A ball screw's thrust bearings sit in a block and need holding there. Distances are from the block's face, outward along the screw.

- The bearings' outer rings, Ø28, stand 2.5 proud. They must be clamped in every case, whatever the tolerances.
- The block has a Ø3 pin 18.5 from the axis, 5 proud, and M4 threads on Ø36 at 45° and 135° to each side of it, 10.5 deep.
- A Ø17 sleeve turns inside this part, from 2.5 to 12.5. A 23 x 3 sealing ring has to be held round it.
- A Ø25 locknut turns beyond 12.5.
- A coupling housing with a Ø44 recess, 13 deep, fits over this part and takes its centre from it, true to the bearings.
- The screw pushes outward with 505 N, and with 2.2 kN if the motor stalls.
- Indoors, light dust. 400 a year.

This part passes the bearings' centre on to the housing, so its outside, bearing recess and seal seat must be concentric. They are turned in one chucking from free-cutting steel.

The outside is Ø43.96, for 0.04 of play in the Ø44 recess. The Ø28.02 bearing recess is only 2 deep. With the rings 2.5 proud, a gap of 0.5 stays open at the block, so the screws always press on the rings.

Next comes a Ø23 seat 3.5 deep for the sealing ring, then a 1.5 mm lip with a Ø21 hole that clears the sleeve by 2. Together they make 7. With 4 mm screw heads on top, the stack ends at 11.5, inside the housing's recess.

Four M4 screws at 1.5 N m clamp with about 4 x 1,875 = 7,500 N, over three times the stall load. The pin's hole is Ø3.3, so that the pin doesn't fight the bearing for the centre.

CAD program (FreeCAD, mm):

```python
"""Bearing retainer.

z = 0 is its inner face, 0.5 out from the block's face, and z points outward along the screw."""

import FreeCAD as App
import Part
from FreeCAD import Vector
from math import cos, radians

LEAD_IN, SLIP, PILOT_PLAY = 0.5, 0.02, 0.04  # the chamfer of every seat; the play on a bought piece, and between two made ones
CLEARANCE = {4: 4.5, 5: 5.5}
COLLAR_HOLE_D = 21
BEARING_D = 28
RETAINER_RECESS = 2
SEAL_D = 23
SEAL_SEAT = 3.5
RETAINER_D = 44
RETAINER_T = 7
RETAINER_CIRCLE_D = 36
RETAINER_DOWEL, RETAINER_DOWEL_HOLE = (0, 18.5), 3.3  # a diameter of wall lies between dowel and bearing


def grid(spans):
    return [(i * spans[0] / 2, j * spans[1] / 2) for i, j in ((1, 1), (-1, 1), (-1, -1), (1, -1))]


def square_on(circle_d):
    return grid((circle_d * cos(radians(45)),) * 2)


def hole(d, x=0, y=0):
    return Part.makeCylinder(d / 2, RETAINER_T + 2, Vector(x, y, -1))


def seat(d, depth, z=0):
    """A flat-bottomed bore with its lead-in."""
    lead_in = Part.makeCone(d / 2 + LEAD_IN, d / 2, LEAD_IN, Vector(0, 0, z))
    bore = Part.makeCylinder(d / 2, depth - LEAD_IN, Vector(0, 0, z + LEAD_IN))
    return lead_in.fuse(bore)


retainer = Part.makeCylinder((RETAINER_D - PILOT_PLAY) / 2, RETAINER_T)
retainer = retainer.makeChamfer(LEAD_IN, [e for e in retainer.Edges if isinstance(e.Curve, Part.Circle)])

retainer = retainer.cut(hole(COLLAR_HOLE_D))
retainer = retainer.cut(seat(BEARING_D + SLIP, RETAINER_RECESS))
retainer = retainer.cut(seat(SEAL_D, SEAL_SEAT, RETAINER_RECESS))
for x, y in square_on(RETAINER_CIRCLE_D):
    retainer = retainer.cut(hole(CLEARANCE[4], x, y))
retainer = retainer.cut(hole(RETAINER_DOWEL_HOLE, *RETAINER_DOWEL))

result = retainer.removeSplitter()
Part.show(result)
```
